A crawler's tether ends in a plug that crews disconnect by hand. This part grips the tether and houses the contacts.

Datum: the end face of the mating socket; distances rearward.
- Socket bore: 22 mm, 11 mm deep from the datum.
- Contact insert: 15.95 mm across, from −10.5 to 0, bonded in.
- Coupling nut: it presses forward with a shoulder at 3, has 30.5 mm of room for 3 mm ahead of the shoulder and a 25.3 mm bore from there to 16, with 0.3 mm edge chamfers. Ahead of the room lies its M30 x 1.5 thread, 28.4 mm inside, which must pass over the shell from behind. It must not shake loose.
- Tether: 9.5 mm jacket; an aramid layer bears all the load, round a 5 mm bundle of cores. A bend sleeve, 12 mm outside, follows it in.
- Pull: 4.4 kN, none of it on the cores.
- 10 m of water at the contacts and at the jacket.
- Volume: 120 a year.

Knots or clamps cut aramid, so the fibres are splayed and potted in a taper. The bore narrows from 16 to 10 mm over 21 mm toward the tether, and pulling wedges the resin tighter. Over the taper's projected ring, 4,400 N is 36 MPa. The cores pass through the middle unloaded.

All features share one axis, so the shell is turned from stainless bar. A 27.5 mm flange, 3 mm thick, is trapped between socket and nut. After the nut's edge chamfer it bears 4,400 / 67 mm² = 66 MPa.

Ahead of the flange, a 21.95 mm spigot with an O-ring groove seals in the socket, and its 16 mm bore holds the insert. Behind it, the 25 mm body has a second groove. The ring there keeps grit from reaching the nut's thread from behind, though not through the 0.5 mm gap between the nut's front end and the socket, and drags on the nut, so that it can't shake loose.

The rear mouth is 12 mm wide and 8 mm deep, for an O-ring on the jacket and the bend sleeve.

CAD program (CadQuery, mm):

```python
"""Plug shell. z runs rearward; the brief's datum, the socket's end face, is at z = 52. The tether's aramid is splayed and potted in the cone, and an O-ring behind it seals the jacket. The rear O-ring keeps grit from reaching the nut's thread from behind, and drags so that the nut can't shake loose."""

import cadquery as cq

LEAD = 0.4  # lead-in of seats and shaft ends
GROOVE = (2, 1.15)  # 1.5 O-ring cord: groove width and depth
SHELL_D = 25
SHELL_END = 84
SOCKET_END = 52
SPIGOT_D = 22
INSERT_D = 16
INSERT_Z = (31, 41.5)
ANCHOR_NECK = (10, 73)
SHELL_MOUTH = (12, 76)


def turned(points):
    """Turned shape, from the (diameter, z) corners of its half section."""
    return (
        cq.Workplane("XZ")
        .polyline([(d / 2, z) for d, z in points])
        .close()
        .revolve(360, (0, 0), (0, 1))
    )


def seal_land(d, z, spigot):
    """Corners of an O-ring groove about z in a spigot that enters a bore of d."""
    width, depth = GROOVE
    return [
        (spigot, z - width / 2),
        (d - 2 * depth, z - width / 2),
        (d - 2 * depth, z + width / 2),
        (spigot, z + width / 2),
    ]


SHELL_FLANGE, SHELL_RING_Z, NUT_RING_Z, NUT_BORE = SOCKET_END + 3, 46, 62, SHELL_D + 0.3

nose, d = INSERT_Z[1], SPIGOT_D - 0.05

result = turned([
    # outside, from the nose to the rear end
    (d - 2 * LEAD, nose),
    (d, nose + LEAD),
    *seal_land(SPIGOT_D, SHELL_RING_Z, d),
    (d, SOCKET_END),
    (27.5, SOCKET_END),
    (27.5, SHELL_FLANGE),
    (SHELL_D, SHELL_FLANGE),
    *seal_land(NUT_BORE, NUT_RING_Z, SHELL_D),
    (SHELL_D, SHELL_END - 1.5),
    (SHELL_D - 2 * 1.5, SHELL_END),
    # inside, from the rear end back to the nose
    (SHELL_MOUTH[0] + 2 * LEAD, SHELL_END),
    (SHELL_MOUTH[0], SHELL_END - LEAD),
    SHELL_MOUTH,
    (ANCHOR_NECK[0], SHELL_MOUTH[1]),
    ANCHOR_NECK,
    (INSERT_D, SOCKET_END),
    (INSERT_D, nose + LEAD),
    (INSERT_D + 2 * LEAD, nose),
])
```
